A vacuum pump's two shafts are each driven by a permanent-magnet rotor that turns inside a sealed can. The part wanted here carries the magnets on the shaft and closes their magnetic circuit.

- Shaft: 14.98 mm, with a 4 x 4 x 28 mm round-ended key that stands up to 9 mm from the axis.
- Along the shaft there are 44 mm between a spacer and a lock washer.
- Four magnets, 43 mm long, 3.5 mm thick and 80° wide, with an inside radius of 12.03 mm. They are glued on and held by a thin sleeve. One magnet's middle must lie over the key, as the two rotors' poles have to match.
- Torque is at most 1.75 N m at 7,000 rpm. The stator has six teeth round each rotor.
- It runs in vacuum.

Two per pump make 2,000 a year.

The stator's teeth pass the core 6 x 7,000 / 60 = 700 times a second. Solid steel would carry eddy currents and heat up in a vacuum that cools it poorly. The core is therefore a 44 mm stack of 0.35 mm electrical steel, stamped and interlocked.

Stamping also makes the magnets' locators at no extra step. Four ribs, 2 mm wide, stand between the magnets with about 0.05 mm on each side, so key and poles stay in line without a gluing jig. They rise only 1.5 mm beside magnets 3.5 mm thick, so that little flux short-cuts through them.

The body is 24 mm across, which leaves 0.03 mm under the magnets for glue. The bore is 15 mm. The keyway is 4.04 mm wide and leaves 2.5 mm of steel at its corners. Its flank is lightly loaded: 1.75 N m / 7.5 mm = 233 N, on about 1.5 x 24 mm, is 6.5 MPa.

The part in CadQuery (millimetres):

```python
"""Rotor core."""

import cadquery as cq

SHAFT_END = 15
STACK_L = 44
CORE_D = 24
MAGNETS = 4
POLE_RIB = (1.5, 2)  # high and wide: the ribs set the magnets to the keyway within 0.05
KEY = 4
KEY_SINK = 2.5

core = cq.Workplane("XY").circle(CORE_D / 2).circle(SHAFT_END / 2).extrude(STACK_L)

ribs = (
    cq.Workplane("XY")
    .polarArray(CORE_D / 2, 180 / MAGNETS, 360, MAGNETS)
    .rect(2 * POLE_RIB[0], POLE_RIB[1])
    .extrude(STACK_L)
)

keyway = (
    cq.Workplane("XY")
    .rect(KEY + 0.04, SHAFT_END / 2 - KEY_SINK + KEY + 0.3, centered=(True, False))
    .extrude(STACK_L)
)

result = core.union(ribs).cut(keyway)
```
